This closes the gear drum of a robot's wrist and carries the turning tool flange. Zero is the drum's front face, outward positive. 400 a year; keep it light.

- Drum: 112 mm H7 bore; M4 holes on 134 mm at 36, 72, 108, 144° and mirrored below; a 4 mm pin at 90°, 63 mm out, 4 mm proud. Grease must stay in.
- Flange bearing: 70 × 86 × 8 mm, from −4 to +4 mm, clamped by a 112 mm ring with eight M5 on 100 mm, first at 22.5°.
- Gear: front face at −16 mm; its 74 mm hub passes outward.
- Pinion: at 0°, 46 mm off the axis, teeth to −15 mm; its tip runs in a needle bearing, 10 mm outside, 8 mm long, and pushes with 400 N.
- Forearm prongs: 132 mm apart, passing both sides at 0 and 180°.

The pinion's tip must line up with bearings in the drum, so this plate has to locate as well as close. A 14 mm pilot in the drum's bore centres it. The pin enters a slot that is 1 mm longer than wide and points at the centre, so it fixes the angle without fighting the pilot.

I turn it from 6061 hollow bar. The flange is 148 mm across and 7 mm thick, with the M4 heads sunk into it, and two milled flats bring it to 128 mm, 2 mm clear of each prong. The 86 mm bearing seat and the pilot share the turned axis. A 2 mm O-ring in the pilot holds the grease.

The needle bearing's seat is 8 mm deep from the inner face at −14 mm, and stops 2 mm under the flange bearing. At 400 N it bears 5 MPa, which aluminium takes easily.

The model, in CadQuery:

```python
"""Bearing plate. Closes the wrist's drum; its two flats pass between the prongs.

Heights are counted outward from the wrist's centre, so the drum's front face, the brief's zero, lies at z = 120.
"""

import math
import cadquery as cq

SLIP = 0.02  # a pilot is h7, this much under its H7 seat
TIGHT = 0.025


def polar(r, angle):
    return r * math.cos(math.radians(angle)), r * math.sin(math.radians(angle))


PIN_SLOT, PIN_PLAY = 1, 0.03  # a pin beside a pilot enters a slot that points at the pilot, so much longer than wide, with play on its flanks
CHEEK_OUT = 64
MODULE_6 = 1
PINION_6_TEETH = 12
GEAR_6_TEETH = 80
OFFSET_6 = MODULE_6 * (PINION_6_TEETH + GEAR_6_TEETH) / 2
GEAR_ROOM_D = 112
GEAR_6_HUB = 74
BEARING_6, BEARING_6_Z = (70, 86, 8), 116  # crossed rollers
BEARING_PLATE_R, BEARING_PLATE_Z = 74, (106, 120, 127)
NEEDLE_6 = (6, 10, 8)
NEEDLE_6_LEAD = 0.3
WRIST_DOWEL_D, WRIST_DOWEL_DEPTH, SHORT_DOWEL = 4, 6, 10  # its hole in the drum, and its length
PLATE_DOWEL_DEPTH = SHORT_DOWEL - WRIST_DOWEL_DEPTH + 0.5
BEARING_PLATE_BOLTS = [polar(134 / 2, a) for a in (36, 72, 108, 144, 216, 252, 288, 324)]
GLAND_Z, GLAND_D, GLAND_WIDTH = 116, 108.8, 3
RETAINER_BORE = 81
BREAK = 0.5  # chamfer on turned edges

bottom, joint, top = BEARING_PLATE_Z
pilot_r = (GEAR_ROOM_D - SLIP) / 2
groove_low, groove_high = GLAND_Z - GLAND_WIDTH / 2, GLAND_Z + GLAND_WIDTH / 2
hub_r, shoulder_r, bearing_r = (GEAR_6_HUB + 2) / 2, RETAINER_BORE / 2, BEARING_6[1] / 2

outside = [
    (pilot_r - BREAK, bottom),
    (pilot_r, bottom + BREAK),
    (pilot_r, groove_low),
    (GLAND_D / 2, groove_low),
    (GLAND_D / 2, groove_high),
    (pilot_r, groove_high),
    (pilot_r, joint),
    (BEARING_PLATE_R, joint),
    (BEARING_PLATE_R, top - BREAK),
    (BEARING_PLATE_R - BREAK, top),
]
inside = [
    (hub_r + BREAK, bottom),
    (hub_r, bottom + BREAK),
    (hub_r, BEARING_6_Z - 0.5),
    (shoulder_r, BEARING_6_Z - 0.5),
    (shoulder_r, BEARING_6_Z),
    (bearing_r, BEARING_6_Z),
    (bearing_r, top - BREAK),
    (bearing_r + BREAK, top),
]

plate = (
    cq.Workplane("XZ")
    .polyline(outside + inside[::-1])
    .close()
    .revolve(360, (0, 0, 0), (0, 1, 0))
)

# The two flats
plate = plate.intersect(
    cq.Workplane("XY", origin=(0, 0, bottom)).rect(2 * CHEEK_OUT, 200).extrude(30)
)

# Needle bearing's seat
needle_r = (NEEDLE_6[1] - TIGHT) / 2
needle_seat = (
    cq.Workplane("XZ", origin=(OFFSET_6, 0, bottom))
    .polyline([
        (0, 0),
        (needle_r + NEEDLE_6_LEAD, 0),
        (needle_r, NEEDLE_6_LEAD),
        (needle_r, NEEDLE_6[2]),
        (0, NEEDLE_6[2]),
    ])
    .close()
    .revolve(360, (0, 0, 0), (0, 1, 0))
)
plate = plate.cut(needle_seat)

# Dowel's slot, pointing at the pilot
pin_d = WRIST_DOWEL_D + PIN_PLAY
plate = plate.cut(
    cq.Workplane("XY", origin=(0, 63, joint))
    .slot2D(PIN_SLOT + pin_d, pin_d, 90)
    .extrude(PLATE_DOWEL_DEPTH)
)

# Counterbored M4 clearance holes, with a grip of 3
plate = (
    plate.copyWorkplane(cq.Workplane("XY", origin=(0, 0, top)))
    .pushPoints(BEARING_PLATE_BOLTS)
    .cboreHole(4.5, 8, top - joint - 3)
)

# Blind M5 holes for the retainer, with the drill's point
thread_r, core = 5 / 2, (5 - 0.8) / 2
tapped, drilled = 10, 12
tapped_hole = (
    cq.Workplane("XZ")
    .polyline([
        (0, 0),
        (thread_r, 0),
        (thread_r, -tapped),
        (core, -tapped),
        (core, -drilled),
        (0, -drilled - core * math.tan(math.radians(20))),
    ])
    .close()
    .revolve(360, (0, 0, 0), (0, 1, 0))
    .val()
)
plate = plate.cut(
    cq.Workplane("XY", origin=(0, 0, top))
    .polarArray(100 / 2, 22.5, 360, 8)
    .eachpoint(lambda place: tapped_hole.moved(place), True)
)

result = plate
```
